A spin coater's drum has a spare port in its side wall, for an optional valve box. Most machines ship without the box, so the port needs a blank.

- The wall has a 20 mm hole at the centre of a flat-bottomed recess, 40.2 mm across.
- From the recess floor to the inner wall is 8.0 mm on the hole's vertical centreline. The inner wall is a vertical cylinder of radius 114.3 mm, so it is thicker at the hole's sides.
- The drum's outside has a radius of 127 mm, and the recess floor lies 122.3 mm from the drum's axis. Nothing may stand out beyond the drum.
- Inside, 6 mm behind the wall is free.
- Acetone, isopropanol and resist get wiped over the outside; none may reach the dry space within.
- It is pressed in from outside, without loose hardware, and must stay in by itself.
- 400 a year.

The blank has to seal and hold itself, so it is one turned piece of polypropylene, which stands the solvents.

A 40 mm disc, 3 mm thick, fills the recess and stays just inside the drum's curve. Its stem is 20.09 mm in a 20 mm hole, a light press that closes the gap.

Behind the wall a barb of 20.79 mm holds it. The wall is thickest at the hole's sides, about 8.47 mm where the barb sits. The barb therefore starts 8.55 mm under the head, so that it clears the wall all round and can spring open.

To pass the hole the barb must shrink by 0.79 mm, nearly 4%. A solid stem would resist that, so it is bored to 16 mm, which leaves a 2 mm wall that gives. The nose tapers to 19.39 mm to start it in the hole, and ends 3.6 mm inside the wall.

The model, in CadQuery:

```python
"""Port plug. Blanks the port for an optional dispense valve box. Its hollow stem is tight in the wall, and its barb snaps behind it.

The outer face lies at z = 0, and z points out of the wall; the recess floor is at z = -3."""

import cadquery as cq

EDGE = 0.5
PLUG_PRESS = 0.09
BLANK_D = 40
BLANK_T = 3
BLANK_STEM_D = 20
BLANK_GRIP, BLANK_BORE = 11.55, 16
PORT_BARB = 0.35
PORT_NOSE = 3


r, tip = (BLANK_STEM_D + PLUG_PRESS) / 2, -BLANK_GRIP - PORT_NOSE
plug = (
    cq.Workplane("XZ")
    .polyline([(0, 0), (BLANK_D / 2 - EDGE, 0), (BLANK_D / 2, -EDGE), (BLANK_D / 2, -BLANK_T), (r, -BLANK_T), (r, -BLANK_GRIP),
               (r + PORT_BARB, -BLANK_GRIP), (r + PORT_BARB, -BLANK_GRIP - EDGE), (r - PORT_BARB, tip), (BLANK_BORE / 2, tip),
               (BLANK_BORE / 2, -BLANK_T), (0, -BLANK_T)])
    .close()
    .revolve(360, (0, 0, 0), (0, 1, 0))
)

result = plug
```
